A small bellows pump is driven from the top of a vertical arbor. We need the crank that sits on that arbor and carries the pump's link.

Heights are from the top of the plate that the arbor comes through. The arbor is 1.96 mm across, round, and ends 3.3 mm up. A flat lever swings over the plate to within 1.6 mm of the arbor's axis, and its top is 1.0 mm up; the crank must clear it. The link's underside runs at 8.4 mm, above the bellows. It turns on a shoulder screw with an M1.6 thread 2.5 mm long and a shoulder 2.5 mm across. The pump needs a stroke of 2.6 mm.

The link pulls and pushes with up to 0.3 N at 270 to 330 rpm. The crank must come off for service, and its angle on the arbor doesn't matter. Yearly need: 150.

The stroke asks for a throw of 1.3 mm, which is less than the radii of arbor and crank screw together. So the two can't stand side by side, and the crank becomes a tall drum with the arbor in its foot and the screw in its head.

It is turned from C360 brass, 6.5 mm across and 7 mm high. Standing 1.3 mm above the plate, it clears the lever by 0.3, brings its top to 8.3 and leaves 0.1 under the link. The shoulder, 1.25 in radius at a throw of 1.3, rests wholly on the top face.

The foot has a blind 2.0 mm bore, 2.6 deep, which takes 2 mm of the arbor. An M1.6 set screw, 1.4 mm above the drum's underside, clamps it there. The torque is only 0.3 × 1.3 = 0.4 N mm, so a screw on the round arbor is enough, and the drum lifts off when it is loosened.

The crank screw's thread is 3.6 mm deep for its 2.5 mm length.

The part in build123d (millimetres):

```python
"""Crank disc. Z = 0 is its foot, 1.3 mm above the plate."""

from build123d import *

JOURNAL = 2
THROW = 1.3
DISC_D = 6.5
DISC_H = 7
DISC_BORE = 2.6
DISC_THREAD = 3.6
DISC_SCREW_Z = 1.4


def bore(d, start, way, depth, point=False):
    """A hole of that depth from start; point: it ends in the drill's cone."""
    plane = Plane(origin=start, z_dir=way)
    add(Solid.make_cylinder(d / 2, depth, plane), mode=Mode.SUBTRACT)
    if point:
        add(Solid.make_cone(d / 2, 0, 0.3 * d, plane.offset(depth)), mode=Mode.SUBTRACT)


def steps(z0, *stages, lead=0.1):
    """Half section (radius, z) of a turned piece from its stages (diameter, up to z), with a lead-in at both ends."""
    points, z = [], z0
    for d, top in stages:
        points, z = [*points, (d / 2, z), (d / 2, top)], top
    (r0, _), (r1, _) = points[0], points[-1]
    return [(0, z0), (r0 - lead, z0), (r0, z0 + lead), *points[1:-1], (r1, z - lead), (r1 - lead, z), (0, z)]


def spun(section):
    """Revolves a half section about Z."""
    add(Solid.revolve(Face(Wire.make_polygon([(r, 0, z) for r, z in section])), 360, Axis.Z))


DISC_SECTION = steps(0, (DISC_D, DISC_H))

with BuildPart() as disc:
    spun(DISC_SECTION)
    bore(JOURNAL, (0, 0, 0), (0, 0, 1), DISC_BORE, point=True)
    bore(1.6, (DISC_D / 2, 0, DISC_SCREW_Z), (-1, 0, 0), DISC_D / 2)
    bore(1.6, (THROW, 0, DISC_H), (0, 0, -1), DISC_THREAD, point=True)

result = disc.part
```
